This gland guides the plunger of a press's pressure booster, and parts the oil below from the air above. Each reaches 7 bar. The plunger is 19.95 mm across and slides 225 mm, up to ten times a minute. It must run true to a high-pressure seal further down.

The datum is the upper face of the aluminium block that the gland sits in. The hole has an M36 x 1.5 thread for 13.5 mm, then is 34.5 mm across. From 15.8 to 18 mm it is 34 mm, bored true to the high-pressure seal, and it ends there on a ledge with a 24 mm opening. A recess round its mouth, 41.3 mm across and 1.6 mm deep, holds a 36 x 2 O-ring.

Two bought cups, 20 x 28 x 5, seal the plunger, one against oil and one against air. Rubber buffers with a 52 mm bore surround the gland above the block. When they are squeezed, the booster's piston comes down to an estimated 22 mm. Build rate: 300 presses a year.

Thread alone would not centre the plunger well enough. The gland therefore has a pilot, 33.96 mm across, that enters the true 34 mm bore by 2 mm. Its nose is 17.8 mm long and stops 0.2 mm above the ledge, so the head always seats on the block and closes the O-ring's recess.

It is turned from CuSn12 bronze, a good partner for a sliding steel plunger. Pilot, thread, guide bore and the oil cup's seat are cut in one chucking, so they run true. The guide bore is 20 mm, and 19 mm long between the cups.

The oil cup sits in the nose, and the block's ledge keeps it in. The air cup sits in the head, under a washer and a circlip.

The head is 50 mm across, 1 mm a side inside the buffers, and 20 mm high, 2 below the piston's lowest point. Two flats, 46 mm apart, take a spanner.

The model, in CadQuery:

```python
"""Plunger gland. Guides the plunger between an oil seal and an air seal; z = 0 is the head's underside"""

import cadquery as cq

M36_D = 36  # major diameter
LOCATING = 0.04  # comes off a spigot
FINE_EDGE = 0.5
EDGE = 1
BLOCK_T = 30
SPIGOT_H = 10
PLUNGER_D = 20
PLUNGER_CUP_D = 28
PLUNGER_CUP_GROOVE = 6
GALLERY_TOP = 22
GLAND_D, GLAND_FLATS, GLAND_FLATS_H, GLAND_H = 50, 46, 13, 20
GLAND_THREAD = 10
GLAND_LAND = 1.6
GLAND_RELIEF = 2
GLAND_PILOT_D = 34
GLAND_GAP = 0.2  # under the nose, so that the head seats
GLAND_NOSE = BLOCK_T + SPIGOT_H - GALLERY_TOP - GLAND_GAP
CLIP_BORE = 35
CLIP_GROOVE_D = 37
CLIP_GROOVE_W = 1.6
SEAL_WASHER_T = 1.5
SEAL_WASHER_AT = 13.5


def round_bar(d, z0, z1):
    return cq.Workplane("XY", origin=(0, 0, z0)).circle(d / 2).extrude(z1 - z0)


thread = round_bar(M36_D, -GLAND_THREAD, 0).faces("<Z").edges().chamfer(EDGE)
head = round_bar(GLAND_D, 0, GLAND_H).faces(">Z").edges().chamfer(EDGE)
pilot = round_bar(GLAND_PILOT_D - LOCATING, -GLAND_NOSE, 0).faces("<Z").edges().chamfer(FINE_EDGE)

relief = (
    cq.Workplane("XY", origin=(0, 0, -GLAND_LAND - GLAND_RELIEF))
    .circle(M36_D / 2)
    .circle(GLAND_PILOT_D / 2)
    .extrude(GLAND_RELIEF)
)
spanner_flats = (
    cq.Workplane("XY", origin=(0, 0, GLAND_H - GLAND_FLATS_H))
    .pushPoints([(0, side * GLAND_FLATS) for side in (-1, 1)])
    .rect(GLAND_FLATS, GLAND_FLATS)
    .extrude(GLAND_FLATS_H)
)

gland = (
    head.union(thread)
    .union(pilot)
    .cut(relief)
    .cut(round_bar(PLUNGER_D, -GLAND_NOSE, GLAND_H))
    .cut(round_bar(PLUNGER_CUP_D, -GLAND_NOSE, PLUNGER_CUP_GROOVE - GLAND_NOSE))
    .cut(round_bar(PLUNGER_CUP_D, SEAL_WASHER_AT - PLUNGER_CUP_GROOVE, GLAND_H))
    .cut(round_bar(CLIP_BORE, SEAL_WASHER_AT, GLAND_H))
    .cut(
        round_bar(
            CLIP_GROOVE_D,
            SEAL_WASHER_AT + SEAL_WASHER_T,
            SEAL_WASHER_AT + SEAL_WASHER_T + CLIP_GROOVE_W,
        )
    )  # DIN 472
    .cut(spanner_flats)
)

result = gland
```
